Hand knob that clamps the filter cover of a vacuum pump. Four hold the cover, and the operator undoes them monthly without tools.

- Bolt: steel M6 x 35, hexagon head 10 mm across flats and 4 mm high. It must turn with the knob and stay in it when the cover is off.
- Datum: the cover's outer face, painted aluminium with a 6.6 mm hole. The bolt must reach 27.5 to 33 mm beyond this face to grip the box behind.
- The cover's side edge is 15.2 mm from the bolt's axis; the knob may not stand out past it.
- Load: the cover's rubber gasket, about 4,700 mm² at an estimated 0.5 N/mm², pushes back with 2,350 N, or 590 N a knob, for a month at a time.
- Dusty room, 5 to 40 °C.
- 1,600 a year.

Fingers alone must hold about 590 N on an M6 bolt, so friction under the knob matters. Only a 13 mm boss, 4 mm high, touches the cover. It rubs at a mean radius of about 5 mm; a flat 30 mm underside would rub at about 10 mm and double that friction.

The grip is 30 mm across, close to the most that the cover's edge allows, and 13 mm high. Ten flutes, 1 mm deep, keep fingers from slipping.

Bakelite is moulded round the bolt's head, so the hexagon cannot turn or drop out. The head bears on 6 mm of bakelite, which leaves 29 mm of bolt beyond the cover's face. The pressure under it is 590 N / 58 mm² = 10 N/mm². Bakelite creeps little under such a lasting load, so the gasket stays squeezed. Another 7 mm covers the head.

The sides and flutes have 2 degrees of draft, and the boss widens to 15 mm at its root, so the knob leaves the mould freely.

The model, in FreeCAD:

```python
"""Cover knob. Z points away from the cover; z = 0 is the grip's underside, and the cover's outer face lies at z = -4."""

from math import cos, radians, tan

import FreeCAD as App
import Part
from FreeCAD import Vector

DRAFT = 1
SLOPE = tan(radians(DRAFT))
KNOB_D, KNOB_H, KNOB_FLUTES, KNOB_BOLT_Z, KNOB_BOSS = 30, 13, 10, 2, (13, 4)  # only the boss rubs on the cover
Z = Vector(0, 0, 1)


def fluted(d, height, flutes, flute_r, depth, edge):
    grip = Part.makeCone(d / 2, d / 2 - 2 * height * SLOPE, height)
    rim = [e for e in grip.Edges if e.CenterOfMass.z > height - 0.01]
    grip = grip.makeFillet(edge, rim)
    flute = Part.makeCone(flute_r, flute_r + 2 * height * SLOPE, height, Vector(d / 2 + flute_r - depth, 0, 0))
    grip = grip.cut([flute.rotated(Vector(), Z, i * 360 / flutes) for i in range(flutes)])
    return grip.rotated(Vector(), Z, 180 / flutes)


def hexagon(af):
    corner = Vector(af / 2 / cos(radians(30)), 0, 0)
    points = [App.Rotation(Z, 60 * i).multVec(corner) for i in range(6)]
    return Part.Face(Part.makePolygon(points + points[:1]))


def make_hex_bolt(d, length):
    af, height = {6: (10, 4), 8: (13, 5.3)}[d]
    head = hexagon(af).extrude(Z * height)
    shank = Part.makeCylinder(d / 2, length, Vector(), -Z)
    return head.fuse(shank).removeSplitter()


def make_knob_bolt():
    return make_hex_bolt(6, 35)


knob = fluted(KNOB_D, KNOB_H, KNOB_FLUTES, 3, 1, 1.5)
boss = Part.makeCone(KNOB_BOSS[0] / 2, KNOB_BOSS[0] / 2 + 1, KNOB_BOSS[1], Vector(0, 0, -KNOB_BOSS[1]))
knob = knob.fuse(boss).removeSplitter()
knob = knob.cut(make_knob_bolt().translated(Z * KNOB_BOLT_Z))

result = knob.removeSplitter()
Part.show(result)
```
